A small robot's track shaft needs a gear that halves the speed of its motor, whose 20-tooth pinion has module 0.8, a 20 degree pressure angle and an axis 24 mm away. Measured along the shaft from the flange of its inner bush, the pinion's teeth run from 4.3 to 10.3 mm, a thrust washer stands at 10, and a 2.5 mm cross pin, 16 mm long, passes the 10 mm shaft at 2.3; the housing leaves a radius of 19.5 mm. The gear carries 0.83 N m at its peak and turns at 350 rpm in grease, and 1,000 are needed a year.

Half speed from 20 teeth means 40 teeth, a pitch diameter of 32 mm that also fits the 24 mm centres. The tip radius of 16.8 mm clears the housing.

The peak tooth force is only 0.83 / 0.016 = 52 N, so wear decides the material rather than strength. I turn the blank from 16MnCr5, hob it and case harden it.

The teeth are 5.4 mm wide and lie within the pinion's 6 mm, so their whole width stays in mesh. A hub 16 mm across and 4.4 long takes the cross pin at its middle and matches the pin's length. Together they measure 9.8 mm, which leaves 0.2 mm of float between bush and washer. A 0.6 mm fillet joins hub and gear, and the bore has a lead-in at each end for the shaft.

The model, in build123d:

```python
"""Drive gear. z runs along the shaft, away from the inner bush; z = 0 is where hub and teeth meet, 4.5 mm from the bush's flange.
GEAR_X and GEAR_PIN_X are measured from the robot's middle, where that flange stands at 38.5."""

import math
from build123d import *

SIDES = (1, -1)
SHAFT_D = 10
MODULE = 0.8
GEAR_TEETH = 40
BACKLASH = 0.06
GEAR_W, GEAR_HUB_D, GEAR_HUB_L, GEAR_X = 5.4, 16, 4.4, 43
HUB_ROOT = 0.6
PIN_D = 2.5
PIN_L = 16
GEAR_PIN_X = GEAR_X - GEAR_HUB_L / 2
DOWN = (Align.CENTER, Align.CENTER, Align.MAX)


def tan(degrees):
    return math.tan(math.radians(degrees))


def polar(radius, degrees):
    return radius * math.cos(math.radians(degrees)), radius * math.sin(math.radians(degrees))


def cross_hole(z, d):
    with BuildPart() as hole:
        with Locations(Location((0, 0, z), (90, 0, 0))):
            Cylinder(d / 2, PIN_L + 2)
    return hole.part


def gear_outline(teeth):
    """Involute teeth of 20 degrees, one of them on +x."""
    pitch = MODULE * teeth / 2
    base, root, tip = pitch * math.cos(math.radians(20)), pitch - 1.25 * MODULE, pitch + MODULE

    def half_angle(r):
        roll = math.acos(min(base / r, 1))
        return math.degrees((math.pi * MODULE / 2 - BACKLASH) / (2 * pitch) + tan(20) - math.radians(20) - math.tan(roll) + roll)

    start = max(base, root)
    with BuildSketch() as outline:
        with BuildLine():
            for k in range(teeth):
                middle = 360 * k / teeth
                for hand in SIDES:
                    ThreePointArc(*[polar(r, middle + hand * half_angle(r)) for r in (start, (2 * start + tip) / 3, tip)])
                    if start > root:
                        Line(*[polar(r, middle + hand * half_angle(r)) for r in (root, start)])
                CenterArc((0, 0), tip, middle - half_angle(tip), 2 * half_angle(tip))
                CenterArc((0, 0), root, middle + half_angle(root), 360 / teeth - 2 * half_angle(root))
        make_face()
    return outline.sketch


def bore(d, z0, z1):
    """A through bore with a lead-in at each end."""
    with BuildPart() as hole:
        with BuildSketch(Plane.XZ):
            Polygon((0, z0), (d / 2 + 0.3, z0), (d / 2, z0 + 0.3), (d / 2, z1 - 0.3), (d / 2 + 0.3, z1), (0, z1), align=None)
        revolve(axis=Axis.Z)
    return hole.part


def hub_root(part, d, z):
    return [e for e in part.edges().filter_by(GeomType.CIRCLE) if abs(e.radius - d / 2) < 0.01 and abs(e.center().Z - z) < 0.01]


with BuildPart() as gear:
    extrude(gear_outline(GEAR_TEETH), amount=GEAR_W)
    Cylinder(GEAR_HUB_D / 2, GEAR_HUB_L, align=DOWN)
    fillet(hub_root(gear, GEAR_HUB_D, 0), HUB_ROOT)
    add([bore(SHAFT_D, -GEAR_HUB_L, GEAR_W), cross_hole(GEAR_PIN_X - GEAR_X, PIN_D)], mode=Mode.SUBTRACT)

result = gear.part
```
